- Holds one flat inductive sensor on top of a bearing block and lets its trip point be set.
- Two per slide, 600 a year.
- Datum (mm): the block's centreline x 0, the sensor's centreline y 0, the block's top.
- Sensor: 30 x 10 x 6, with 3.2 holes at x 1 and −6. Its sensing face must lie 7 above the block's top.
- Block: 32 wide, M3 threads at x ±12.5, y 10.
- On one of the two blocks the top only begins at y 2.5, so the sensor hangs over its edge. On the other the block lies under the whole sensor, with no room for nuts beneath.
- Adjustment: 2 either way along y.
- Load: a plug pushed in by hand. Indoors.

The sensor's 6 and the required 7 leave exactly 1 mm, so the bracket is a flat piece of 1 mm DC01, laser-cut and zinc plated.

Nothing may stick out below, because one block lies under the whole sensor. The two 3 mm holes at x 1 and −6 therefore take clinched studs that finish flush, and the sensor is nutted from above. M3 flush studs need 5.6 from their centres to the front edge if it is not to bulge. An edge level with the sensor's would lie only 5 away, 0.6 short, so the plate's front edge is at y −5.6.

Two slots, 7.4 x 3.4 at x ±12.5, give M3 screws the 2 of travel each way. A 2 wide web closes them at the back.

The plate is 32 wide, like the block, and 21.3 long. It runs 0.6 past the sensor's front edge, so it supports the sensor's full width where the block does not. The same bracket fits both blocks.

The model, in CadQuery:

```python
"""Sensor bracket. The sensor lies across it at the origin, on two flush studs; the slots set its trip point."""

import cadquery as cq

CLEAR = {3: 3.4, 4: 4.5, 5: 5.5, 6: 6.6}  # clearance holes
TOWER_W = 32
STUD_EDGE = 5.6  # from the studs' centres to the front edge, which would bulge if it were nearer
SENSOR_HOLES = (-10, -17)
BRACKET_T, BRACKET_SPAN, BRACKET_SLOT_Y, BRACKET_SET, BRACKET_WEB = 1, 25, 10, 2, 2  # the trip point can be set 2 each way
FLAG_X = 11

slot = CLEAR[3] + 2 * BRACKET_SET
bracket = (
    cq.Workplane("XY", origin=(0, -STUD_EDGE, 0))
    .box(TOWER_W, STUD_EDGE + BRACKET_SLOT_Y + slot / 2 + BRACKET_WEB, BRACKET_T, centered=(True, False, False))
    .edges("|Z")
    .fillet(1.5)
    .faces(">Z")
    .workplane(origin=(0, 0, 0))
    .pushPoints([(x, BRACKET_SLOT_Y) for x in (-BRACKET_SPAN / 2, BRACKET_SPAN / 2)])
    .slot2D(slot, CLEAR[3], 90)
    .cutThruAll()
    .pushPoints([(FLAG_X + x, 0) for x in SENSOR_HOLES])
    .hole(3)
)

result = bracket
```
